- Turns full circles on a wiper motor's shaft and drives two rods from one pin.
- Datum: the hub's underside, on the shaft's axis.
- Shaft: toothed 1:3 cone, 8.6 mm at its tip, drawn in by an M8 nut 8 mm high. The tip should lie 3.9 mm above the datum and must not touch the nut.
- Motor screw heads lie 3 mm below the datum, 25 mm from the axis.
- Pin: a stud with an 11 mm shank, 45 mm from the axis. Its balls stand 10 and 22.7 mm above its seat.
- The lower rod is 2 mm thick and slopes down by about 4.5° as it crosses the hub. It must clear the nut by at least 2.5 mm.
- Worst load: 1500 N on the upper ball, nearly along the crank.
- 20,000 yearly; salt and rain.

On a flat crank the lower rod would strike the nut: 10 mm up to the ball, less 1 mm of rod, 4 mm of slope and 8 mm of nut, is −3 mm. An 8 mm joggle turns that into 5 mm. It rises away from the motor's screw heads and starts 14 mm from the shaft's axis, outside the nut.

The joggle also lengthens the lever of the load. The upper ball is 8 + 22.7 + 3 = 33.7 mm above the middle of the hub end, so 1500 N bends it with 50.5 N m. At 24 × 6 mm the modulus is 144 mm³ and the stress 350 MPa, and the direct pull adds 10, which puts it just past S355's yield of 355. A 5 mm plate would see about 500. S355 would be about 5 MPa short, so the crank is of S460MC: its yield of 460 is nearly 1.3 times the 360 at the same 6 mm, and it takes the joggle's 6 mm inner radius. This still needs a test.

It is stamped and joggled in a progressive die and zinc plated. The hub is bored as a smooth cone from 9.9 to 8.4 mm, into which the shaft's teeth bite. The shaft's tip stops about 2 mm below the upper face, which leaves room to draw it in.

The model, in OpenSCAD:

```openscad
// Crank, stamped from 6 mm S460MC: S355 would yield at the worst load.

$fn = 96;
eps = 0.01;

CONE_TAPER = 3;
CRANK_R = 45;
CRANK_W = 24;
CRANK_T = 6;
CRANK_CORNER = 7;
JOGGLE_ANGLE = 30;
JOGGLE_FROM = 14;
JOGGLE = 8;
// plain seat 1:3 for the motor's toothed cone, whose 8.6 tip stops 2 under the M8 nut
HUB_D = 8.4;
HUB_CONE_L = 4.5;
CRANK_SHANK_D = 11;

JOGGLE_SLOPE = (JOGGLE - 3 * CRANK_T * (1 - cos(JOGGLE_ANGLE))) / sin(JOGGLE_ANGLE);
JOGGLE_BACK = JOGGLE_FROM + 3 * CRANK_T * sin(JOGGLE_ANGLE) + JOGGLE_SLOPE * cos(JOGGLE_ANGLE);
HUB_MOUTH = HUB_D + HUB_CONE_L / CONE_TAPER;

function arc(centre, r, from, to, steps = 8) = [
    for (i = [0 : steps])
        let (a = from + (to - from) * i / steps)
            centre + r * [cos(a), sin(a)]
];

// the joggled strip's side profile; each bend's inner radius is the thickness
module side_profile() {
    first_bend = [JOGGLE_FROM, 2 * CRANK_T];
    second_bend = [JOGGLE_BACK, JOGGLE - CRANK_T];
    start = -CRANK_W / 2 - eps;
    end = CRANK_R + CRANK_W / 2 + eps;

    polygon(concat(
        [[start, 0]],
        arc(first_bend, 2 * CRANK_T, -90, -90 + JOGGLE_ANGLE),
        arc(second_bend, CRANK_T, 90 + JOGGLE_ANGLE, 90),
        [[end, JOGGLE], [end, JOGGLE + CRANK_T]],
        arc(second_bend, 2 * CRANK_T, 90, 90 + JOGGLE_ANGLE),
        arc(first_bend, CRANK_T, -90 + JOGGLE_ANGLE, -90),
        [[start, CRANK_T]]
    ));
}

module outline() {
    offset(r = CRANK_CORNER)
        offset(delta = -CRANK_CORNER)
            translate([-CRANK_W / 2, -CRANK_W / 2])
                square([CRANK_R + CRANK_W, CRANK_W]);
}

module crank() {
    intersection() {
        rotate([90, 0, 0])
            linear_extrude(height = CRANK_W + 2 * eps, center = true)
                side_profile();
        translate([0, 0, -eps])
            linear_extrude(height = JOGGLE + CRANK_T + 2 * eps)
                outline();
    }
}

// the conical seat and the plain hole above it
module hub_hole() {
    rotate_extrude()
        polygon([
            [0, -eps],
            [HUB_MOUTH / 2 + eps / CONE_TAPER / 2, -eps],
            [HUB_D / 2, HUB_CONE_L],
            [HUB_D / 2, CRANK_T + eps],
            [0, CRANK_T + eps]
        ]);
}

module shank_hole() {
    translate([CRANK_R, 0, -eps])
        cylinder(d = CRANK_SHANK_D, h = JOGGLE + CRANK_T + 2 * eps);
}

difference() {
    crank();
    hub_hole();
    shank_hole();
}
```
